Design the bracket that ties a cabinet's upright posts to the wheeled platform of a printing robot, three per machine and 180 a year, used on both left and right hands. Take the corner where post face, platform top and their flush outer sides meet as datum: the platform has an 8 mm pin 40 mm out and an M8 thread 100 mm out, both 20 mm in from the outer side, and the post has a slot for M8 nuts on the same line. When someone pushes the machine to the point of tipping, one bracket holds down 250 N, a hand clamp also presses with 1 kN at 141 mm out and 15 mm in, and there is room for 162 mm along the platform and 39 mm of width.

One piece has to serve both hands, so I make the bracket symmetrical about its 45° line: swap the legs and it fits the other side. It is laser-cut 3 mm aluminium 5052-H32 with two folds of 4 mm inside radius, powder-coated.

A triangular web joins two flanges, each reaching 160 mm from the corner and 38 mm wide. Both have 8.4 mm holes at 40 and 100 mm, so the platform leg takes pin and screw and the post leg two screws. The corner between the flanges is left open, so that both folds can be made.

The 250 N lift bends the foot at its fold, 17 mm from the screw. Spread over 60 mm of fold, that is 250 × 17/(60 × 3²/6) = 47 MPa, against a yield of about 190 MPa. The clamp presses the foot flat onto the platform and doesn't bend it.

The model, in CadQuery:

```python
"""Gusset."""

import math
import cadquery as cq

CLOSE = {6: 6.2, 8: 8.4}
CELL = 40
GUSSET, GUSSET_T, GUSSET_R, GUSSET_W, GUSSET_HOLES = 160, 3, 4, 38, (40, 100)


def flange(start, length, leg, t, r):
    """A right-angled flange along X, with its outer face on XY; leg is its outer height."""
    outer = r + t
    k = math.sqrt(0.5)
    return (
        cq.Workplane("YZ", origin=(start, 0, 0))
        .moveTo(0, outer)
        .threePointArc((outer - outer * k, outer - outer * k), (outer, 0))
        .lineTo(leg, 0)
        .lineTo(leg, t)
        .lineTo(outer, t)
        .threePointArc((outer - r * k, outer - r * k), (t, outer))
        .close()
        .extrude(length)
    )


def make_gusset():
    edge, heel = GUSSET_T + GUSSET_R, 12
    web = (
        cq.Workplane("XZ")
        .polyline([(heel, edge), (GUSSET, edge), (GUSSET, edge + 2), (edge + 2, GUSSET), (edge, GUSSET), (edge, heel), (heel, heel)])
        .close()
        .extrude(-GUSSET_T)
        .edges(cq.selectors.NearestToPointSelector((heel, GUSSET_T / 2, heel)))
        .fillet(2)
    )
    holes = (
        cq.Workplane("XY")
        .pushPoints([(h, CELL / 2) for h in GUSSET_HOLES])
        .circle(CLOSE[8] / 2)
        .extrude(GUSSET_T)
    )
    side = flange(heel, GUSSET - heel, GUSSET_W, GUSSET_T, GUSSET_R).cut(holes)
    return web.union(side).union(side.mirror((1, 0, -1)))


result = make_gusset()
```
